An aluminium rope sheave, 16 mm wide with a 16 mm bore, has to turn beside a square steel tube on a fixed M12 bolt. Its middle plane must lie 14.2 mm from the tube's face, and a washer 24 mm across closes the outer side. The rope carries up to 800 N and may turn right back over the sheave, so the bearing between sheave and bolt sees up to 1.6 kN. It moves slowly, by hand winch, and gets little care. Two are needed.

One turned piece does three jobs: bearing, spacer and side guide. The bolt clamps it against the tube, so it stands still and the sheave turns on it. The bolt is tightened to 20 N m over the drag of its lock nut, and no more. That pulls about 8 kN, or 170 MPa on the 49 mm² of the bush's end that bear on the washer, round its 13 mm hole. The usual 80 N m of a class 8.8 bolt would pull four times as much, crush the bronze and could jam the sheave.

Phosphor bronze suits slow turning under an aluminium bore with little grease. The pressure is 1,600 N on 16 × 16 mm, about 6 MPa. The journal is 15.95 mm across, which gives 0.05 mm of play. It is 16.4 mm long, 0.4 more than the sheave, so that the washer clamps the bush and not the sheave.

The flange is 6 mm thick, which puts the sheave's middle plane at 14.2 mm. It is 26 mm across, to guide the sheave's side. The bore is 12.2 mm, a close fit on the bolt, and leaves a wall of 1.9 mm.

The part in build123d (millimetres):

```python
"""Sheave bush. The bolt clamps it against the tube; the sheave turns between its flange and a washer.
z = 0 is the sheave's middle plane, and the tube's face lies at z = -14.2."""

import math
from types import SimpleNamespace as Sizes
from build123d import *

CLEARANCE = {2.5: 2.9, 3: 3.4, 4: 4.5, 5: 5.5, 6: 6.6, 8: 9, 10: 11, 12: 13, 16: 17}
LEAD_IN = 0.4
RUNNING = 0.05
SHEAVE = Sizes(d=70, wide=16, root=60, bolt=12, along=160, on_jib=115)
ADD = Mode.ADD


def joined(arcs):
    """The face inside a ring of arcs (start, middle, end) and the lines between them; a sharp corner has no middle."""
    edges = []
    for (a, m, b), (following, _, _) in zip(arcs, arcs[1:] + arcs[:1]):
        if m is not None:
            edges.append(Edge.make_three_point_arc(a, m, b))
        if (following - b).length > 1e-6:
            edges.append(Edge.make_line(b, following))
    return Face(Wire(edges))


def outline(*corners):
    """A polygon of corners (u, v), or (u, v, radius) where it is rounded."""
    points, arcs = [Vector(c[0], c[1]) for c in corners], []
    for k, (p, corner) in enumerate(zip(points, corners)):
        r = corner[2] if len(corner) > 2 else 0
        a, b = (points[k - 1] - p).normalized(), (points[(k + 1) % len(points)] - p).normalized()
        half = math.radians(a.get_angle(b)) / 2
        arcs.append((p + a * (r / math.tan(half)), p + (a + b).normalized() * (r / math.sin(half) - r), p + b * (r / math.tan(half))) if r else (p, None, p))
    return joined(arcs)


def turned(profile, mode=ADD):
    """Revolves a profile of corners (radius, z) about z."""
    revolve(Plane.XZ * outline(*profile), Axis.Z, mode=mode)


def solid_of(profile):
    with BuildPart() as part:
        turned(profile)
    return part.part


half, bore_r = SHEAVE.wide / 2 + 0.2, CLEARANCE[SHEAVE.bolt] / 2 - 0.4

result = solid_of([(bore_r, -half - 6), (13, -half - 6), (13, -half), (8 - RUNNING / 2, -half), (8 - RUNNING / 2, half - LEAD_IN), (8 - LEAD_IN, half), (bore_r, half)])
```
